A linear module, 2,130 mm long, needs a lid that people can lean on: 1 kN at mid-length must not leave it bent.

Heights are from the module's underside, widths from its centre line. The lid is held only at the ends, by caps 12 thick whose tops are flat at 126.5 out to ±76. Each cap has M4 threads at ±30, 6 mm from the module's end.

A carriage runs underneath. Its floor is at 100, with slide strips 12 wide and 1 thick at ±48. Its arms rise outside the lid, their inner faces at ±106. The table's foot passes above at 137. At the motor end, plugs reach up to 108 within ±19.

Dust should be kept out as far as a moving slot allows. Yearly quantity: 160.

Between carriage and table foot there are only 36 mm of height for a span of 2,118 mm, so the shape of the section decides. An extrusion in 6063-T6 puts metal where it works, and 160 long pieces a year repay the die.

The skin is 3.5 mm thick, 204 mm wide, with flanks sloping down beside the carriage's arms at 4 mm distance. Two T ribs hang at ±48, their 36 mm flanges 3 mm above the slide strips. If the lid sags over the carriage, they ride on those strips.

With 1 kN in the middle the moment is 530 N m. The ribbed section sees about 80 MPa; the skin alone would see over 300 MPa and yield. Its own weight makes it sag about 1 mm.

The ribs are cut back 13 mm at each end to let the skin lie on the caps, where four 4.5 mm holes take the screws.

CAD program (CadQuery, mm):

```python
"""Shuttle cover."""

import math

import cadquery as cq

MODULE_H = 130
COVER_T, COVER_EDGE, COVER_CROWN = 3.5, (102, 106), 80
COVER_RIB_X, COVER_RIB_W, COVER_RIB_Z, COVER_RELIEF = 48, 36, 104, 13  # two T ribs, cut back over the caps: the long cover sags 1 and bears 2 kN
COVER_BEND_R = 4
CAP_T = 12
COVER_BOLT_X = 30
SHUTTLE_L = 2130
CLEAR = {3: 3.4, 4: 4.5, 5: 5.5, 6: 6.6, 8: 9, 12: 13.5}


def mirrored(half):
    """A closed outline from its right half."""
    return [*half, *[(-u, v) for u, v in reversed(half)]]


length = SHUTTLE_L

# bent sheet, COVER_BEND_R inside each bend
x, z = COVER_EDGE
bend = math.atan2(MODULE_H - z, x - COVER_CROWN)
setback = (COVER_BEND_R + COVER_T) * math.tan(bend / 2)
dx, dz = COVER_T * math.sin(bend), COVER_T * math.cos(bend)
flat = COVER_CROWN - setback
bend_x = COVER_CROWN + setback * math.cos(bend)
bend_z = MODULE_H - setback * math.sin(bend)
cover = (
    cq.Workplane("XZ")
    .moveTo(-x, z)
    .lineTo(-bend_x, bend_z)
    .tangentArcPoint((-flat, MODULE_H), relative=False)
    .lineTo(flat, MODULE_H)
    .tangentArcPoint((bend_x, bend_z), relative=False)
    .lineTo(x, z)
    .lineTo(x - dx, z - dz)
    .lineTo(bend_x - dx, bend_z - dz)
    .tangentArcPoint((flat, MODULE_H - COVER_T), relative=False)
    .lineTo(-flat, MODULE_H - COVER_T)
    .tangentArcPoint((dx - bend_x, bend_z - dz), relative=False)
    .lineTo(dx - x, z - dz)
    .close()
    .extrude(-length)
)

# T ribs
web, foot = COVER_T / 2, COVER_RIB_W / 2
rib = (
    cq.Workplane("XZ", origin=(0, COVER_RELIEF, 0))
    .polyline(mirrored([
        (foot, COVER_RIB_Z),
        (foot, COVER_RIB_Z + COVER_T),
        (web, COVER_RIB_Z + COVER_T),
        (web, MODULE_H - web),
    ])).close()
    .extrude(-(length - 2 * COVER_RELIEF))
)
for middle in (-COVER_RIB_X, COVER_RIB_X):
    cover = cover.union(rib.translate((middle, 0, 0)))

# bolt holes into the caps
bolt_holes = (
    cq.Workplane("XY", origin=(0, length / 2, MODULE_H))
    .rarray(2 * COVER_BOLT_X, length - CAP_T, 2, 2)
    .circle(CLEAR[4] / 2)
    .extrude(-COVER_T)
)
cover = cover.cut(bolt_holes)

result = cover
```
